The lid closes the terminal box on the side of a pump motor and protects live terminals from drips, tools and fingers.

The box's rim is flat, 80 × 66 mm outside with 4.5 mm corner radii. It has four 6-32 threads on a 71 × 57 mm rectangle, centred on the rim. Under the lid lies a foam pad that stands 0.6 mm above the rim until the lid presses it down. The lid must then touch the rim metal to metal. The box is earthed and its threads are free of paint; the four screws, with heads 6.6 mm across, must earth the lid too.

Electricians take it off to change voltage or direction, often with the pump in place, so either way up should do. The air is damp and the paint gets knocked. Allow for 2,000 a year.

A flat plate is enough, because the rim is flat and the foam does the sealing. Mild steel, 1.5 mm thick, is laser cut to the rim's own outline, so no edge stands out to catch a sleeve. At 2,000 a year a blanking die would have little to save on a shape this simple.

The four holes are 4 mm for 3.5 mm screws, which gives 0.25 mm all round for the tapped bosses' position. The pattern is symmetrical, so the lid fits either way up.

Tumbling takes the burrs off, which protects hands and the foam, and gives the paint a rounded edge to hold on to. Paint then keeps off the damp. It is masked in an 8 mm circle round each hole, on both faces, so that the screw heads bear on bare steel and earth the lid whichever face is outward. Without that, a loose live wire could make the whole lid live.

The model, in FreeCAD:

```python
"""Terminal lid."""

import FreeCAD as App
import Part
from FreeCAD import Vector

SHEET = 1.5
BOX_L = 80
BOX_H = 66
BOX_R = 4.5
LID_HOLE_D = 4


def corners(w, h):
    return [(w / 2, h / 2), (w / 2, -h / 2), (-w / 2, -h / 2), (-w / 2, h / 2)]


LID_SCREWS = corners(BOX_L - 2 * BOX_R, BOX_H - 2 * BOX_R)

lid = Part.makeBox(BOX_L, BOX_H, SHEET, Vector(-BOX_L / 2, -BOX_H / 2, 0))
upright = [e for e in lid.Edges if e.BoundBox.ZLength > SHEET / 2]
lid = lid.makeFillet(BOX_R, upright)
holes = [
    Part.makeCylinder(LID_HOLE_D / 2, SHEET + 2, Vector(x, y, -1))
    for x, y in LID_SCREWS
]
lid = lid.cut(holes)

result = lid
Part.show(result)
```
